In a robot's forearm a toothed belt brings one motor's torque to a hollow drive shaft. This part takes it from the belt to the shaft. A second shaft turns separately inside.

Datum: the front face of the front bearing.
- Two ball bearings, 40 × 62 × 12 mm, behind the datum, with 10 mm free behind them. Their inner rings are bonded.
- Belt: HTD 5M, 15 mm wide, from 2.5 to 17.5 mm ahead. It comes from a 32-tooth pulley, ratio 1:1, which stops it from wandering rearward but not forward.
- Hollow shaft: external spline, 20 mm, module 0.8, 23 teeth. Its rear end must find a stop 15 mm ahead.
- Inner drive: a 32 mm coupling comes in from behind to 11 mm ahead; a 12 mm shaft goes on from there.
- Free room ahead: 39 mm.
- Peak 9.3 N m, 3,350 rpm, dry.
- 400 a year.

Bearings, belt and spline have to run true to each other while another drive passes through the middle. One turned piece of C45 does this.

The rear journal is 39.97 mm, which leaves room for the bonding compound, and a groove takes a 40 mm circlip behind the bearings. Its 33 mm bore clears the coupling. The bore ends in a floor 2.5 mm thick with a 14 mm hole: the inner shaft passes, and the hollow shaft's end stops against it.

The spline is broached from the front as far as this floor, so a groove 20.6 mm in diameter gives the broach's chips somewhere to go. At 9.3 N m its teeth bear with about 3 MPa if all share the load.

The 32 belt grooves are milled right through, since the collar behind them and the 38 mm hub in front are both smaller than the grooves' floor. The pulley is blackened, and a bought flange is then pressed on the hub to stop the belt from wandering forward.

The part in build123d (millimetres):

```python
"""A5 pulley. z points forward from the rear face of its toothed rim, which lies 1 mm ahead of the datum."""

import math
from collections import namedtuple
from build123d import *

X, Y, Z = Vector(1, 0, 0), Vector(0, 1, 0), Vector(0, 0, 1)
Turned = namedtuple("Turned", "outside inside edge grooves recesses cone", defaults=[(), 0.5, (), (), None])  # steps, outer and inner grooves (d, from, to) along z; the edges' chamfer; a lead-in (rise, length) at the start
Spline = namedtuple("Spline", "d module teeth relief bar")


def polar(r, angle):
    return r * math.cos(math.radians(angle)), r * math.sin(math.radians(angle))


def facing(at, out):
    """The plane at a point that looks along out."""
    return Plane(at, x_dir=Y if abs(out.Y) < 1e-9 < abs(out.X) else X if abs(out.X) < 1e-9 else Z, z_dir=out)


BOND = 0.03
B6908 = (40, 62, 12)
CLIP_40 = (37.5, 45, 1.75)
CHIP_ROOM = 2.65


def chip_room(start, d=20.6):
    """The groove in a bore in which a blind spline or keyway runs out."""
    return d, start, start + CHIP_ROOM


def clip_groove(clip, start):
    return clip[0], start, start + clip[2] + 0.1


SPLINE_PLAY = 0.02
SPLINE_20 = Spline(20, 0.8, 23, 9, 20)
PILOT_20 = 16.5
PULLEY_TEETH = 32
BELT_PITCH = 5
BELT_CORD = 0.57
BELT_W = 15
RIM_W = 1.5
GROOVE_R, GROOVE_DEPTH, GROOVE_FLARE, GROOVE_TIP = 1.6, 2.2, 7, 0.5  # ISO 13050 H5M
PULLEY_D, PULLEY_W = round(PULLEY_TEETH * BELT_PITCH / math.pi - 2 * BELT_CORD, 1), BELT_W + 2 * RIM_W
PULLEY_FLOOR = 14
JOURNAL = 1 + 2 * B6908[2]  # from a rear pulley's side to its circlip
A5_HUB = (38, 26.5)  # its diameter and its end; this pulley's flange is pressed on once the grooves are milled
A5_SPLINE = (SPLINE_20, PULLEY_FLOOR + 1, A5_HUB[1])
A5_PULLEY = Turned(((B6908[0] - BOND, -JOURNAL - 4, -1), (45, -1, 0), (PULLEY_D, 0, PULLEY_W - RIM_W), (A5_HUB[0], PULLEY_W - RIM_W, A5_HUB[1])),
                   ((33, -JOURNAL - 4, PULLEY_FLOOR - 2.5), (14, PULLEY_FLOOR - 2.5, PULLEY_FLOOR), (PILOT_20, PULLEY_FLOOR, A5_HUB[1])), 0.3,
                   [clip_groove(CLIP_40, -JOURNAL - CLIP_40[2] - 0.1)], [chip_room(PULLEY_FLOOR)])


def spun(points, at=(0, 0, 0), out=Z, arc=360, about=180, mode=Mode.ADD):
    """Revolves a section of points (r, z) or (r, z, corner radius); a part of a turn lies about that angle."""
    with BuildSketch() as section:
        Polygon(*[p[:2] for p in points], align=None)
        for r, z, radius in (p for p in points if len(p) == 3):
            fillet(section.vertices().sort_by_distance((r, z, 0))[0], radius)
    face = (Plane.XZ * section.sketch.face()).rotate(Axis.Z, about - arc / 2)
    add(facing(at, out) * Solid.revolve(face, arc, Axis.Z), mode=mode)


def stepped(steps, edge, way):
    """The line (r, z) of a row of diameters with its edges chamfered; way is 1 outside and -1 inside."""
    line = []
    for k, (d, start, end) in enumerate(steps):
        for z, other, into in ((start, k - 1, 1), (end, k + 1, -1)):
            drop = way * (d - steps[other][0]) / 2 if 0 <= other < len(steps) else math.inf
            line += [(d / 2 - way * edge, z), (d / 2, z + into * edge)][::into] if drop > 2 * edge else [(d / 2, z)]
    return line


def turned_line(piece):
    """The outer line (r, z) of a turned piece."""
    line, (d, start, _) = stepped(piece.outside, piece.edge, 1), piece.outside[0]
    return [(d / 2 - piece.cone[0], start), (d / 2, start + piece.cone[1]), *line[2:]] if piece.cone else line


def turn(piece):
    inside = stepped(piece.inside, piece.edge, -1) or [(0, piece.outside[0][1]), (0, piece.outside[-1][2])]
    spun(turned_line(piece) + inside[::-1])
    for d, start, end in piece.grooves:
        ring(d, d + 6, start, end, Mode.SUBTRACT)
    for recess in piece.recesses:
        ring(0, *recess, Mode.SUBTRACT)


def flank_angle(module, teeth, r, play=0.0):
    """Half the angle that an involute tooth of 20 degrees spans at radius r."""
    involute = lambda a: math.tan(a) - a
    pitch_r, pressure = module * teeth / 2, math.radians(20)
    return math.degrees((math.pi * module / 2 - play) / (2 * pitch_r) + involute(pressure) - involute(math.acos(min(1, pitch_r * math.cos(pressure) / r))))


def spline_bore(s):
    """The outline of the broach for a spline."""
    radii = (s.d / 2 - 2 * s.module + 0.03, s.d / 2 - 1.35 * s.module, s.d / 2 - 0.7 * s.module, s.d / 2 + 0.1)
    flank = [(r, flank_angle(s.module, s.teeth, r, -SPLINE_PLAY)) for r in radii]
    return [polar(r, 360 * k / s.teeth + way * a) for k in range(s.teeth) for way in (-1, 1) for r, a in flank[::-way]]


def broach_spline(s, start, end):
    extrude(Face(Wire.make_polygon([(x, y, start) for x, y in spline_bore(s)])), end - start, Z, mode=Mode.SUBTRACT)


def groove_form():
    """Half an HTD groove on the x axis: the centres of its floor and of the tooth's round tip, and the flank's normal."""
    floor, normal, along = Vector(PULLEY_D / 2 - GROOVE_DEPTH + GROOVE_R, 0), Vector(*polar(1, 90 + GROOVE_FLARE)), Vector(*polar(1, GROOVE_FLARE))
    start, reach = floor + normal * (GROOVE_R + GROOVE_TIP), PULLEY_D / 2 - GROOVE_TIP + 0.02
    return floor, start + along * (math.sqrt(reach ** 2 - start.dot(normal) ** 2) - start.dot(along)), normal


def toothed(blank):
    """A pulley's blank with its HTD 5M grooves."""
    turn(blank)
    _, start, end = next(step for step in blank.outside if step[0] == PULLEY_D)
    floor, tip, normal = groove_form()
    crest = tip + tip.normalized() * GROOVE_TIP
    with BuildSketch() as groove:
        with BuildLine() as half:
            arc = CenterArc(floor, GROOVE_R, 180, GROOVE_FLARE - 90)
            flank = Line(arc @ 1, tip - normal * GROOVE_TIP)
            TangentArc(flank @ 1, crest, tangent=flank % 1)
            Polyline(crest, crest + X, (crest.X + 1, 0))
            mirror(half.edges(), Plane.XZ)
        make_face()
    with PolarLocations(0, PULLEY_TEETH):
        add(Solid.extrude(Pos(0, 0, start) * groove.sketch.face(), Z * (end - start)), mode=Mode.SUBTRACT)


def ring(inner, outer, start, end, mode=Mode.ADD):
    spun([(inner / 2, start), (outer / 2, start), (outer / 2, end), (inner / 2, end)], mode=mode)


with BuildPart() as pulley:
    toothed(A5_PULLEY)
    broach_spline(*A5_SPLINE)

result = pulley.part
```
